- **Task:** keep spray and dust out of a battery and electronics compartment under a hinged lid that is opened daily.
- **Datum:** on the machine's centre line, under its middle axle; X forward, Y left (mm).
- **Compartment edges, all at one height:** rear wall x −333 to −330, side walls y ±186 to ±189, front wall x 50 to 52.
- **Lid:** with the lid shut, its flat underside lies 3.5 above these edges. The flat part ends at the folds, at x −333.5 and 62.5 and at y ±189.5.
- **Latch:** its clamp under the lid reaches forward to x 25.
- **Closing:** by hand, with one latch.
- **Climate:** sun, water, dust.
- **Demand:** 300 a year.

The seal must follow sheet edges 2 and 3 mm wide that won't be perfectly level, and one latch must be able to close it. Soft closed-cell foam does both and soaks up no water. It is 5 mm thick and is squeezed to 3.5 mm, or 30 per cent.

It is stuck to the lid, where the flat underside gives the adhesive a full face. The outline, x −333 to 56 and y ±189, stays 0.5 mm inside the folds at the rear and sides, so no edge is lifted by a bend.

The band is 10 mm wide. Each wall's edge then still meets foam if the lid settles a little to one side, and the front band stays clear of the latch.

One die-cut frame has no joints at the corners, where strips would leak. The corners are rounded to 3 mm.

CAD program (build123d, mm):

```python
"""Rear gasket. X and Y run from the brief's datum; z = 0 is the face stuck to the lid, and the foam hangs below it, drawn unsqueezed."""

from functools import cache
from build123d import *

Z = Vector(0, 0, 1)
SHEET = 3
TUB_Y = 189
REAR_X = -330
GUTTER_X = (50, 86)
FOAM = 5
FOAM_W = 10


def shape(plane, *corners):
    """A closed outline through (u, v) or (u, v, corner radius)."""
    with BuildSketch(plane) as sketch:
        Polygon(*[c[:2] for c in corners], align=None)
        for c in corners:
            if len(c) == 3 and c[2]:
                fillet(sketch.vertices().sort_by_distance((c[0], c[1], 0))[0], c[2])
    return sketch.sketch


def patch(plane, u, v, r=0):
    """A rectangle over two spans."""
    return shape(plane, (u[0], v[0], r), (u[1], v[0], r), (u[1], v[1], r), (u[0], v[1], r))


REAR_GASKET = (REAR_X - SHEET, GUTTER_X[0] + 6)
FRAME_R = 3


def foam_frame(xs, half):
    with BuildPart() as frame:
        extrude(patch(Plane.XY, xs, (-half, half), FRAME_R), FOAM, -Z)
        extrude(patch(Plane.XY, (xs[0] + FOAM_W, xs[1] - FOAM_W), (FOAM_W - half, half - FOAM_W), FRAME_R), FOAM, -Z, mode=Mode.SUBTRACT)
    return frame.part


@cache
def make_rear_gasket():
    return foam_frame(REAR_GASKET, TUB_Y)


result = make_rear_gasket()
```
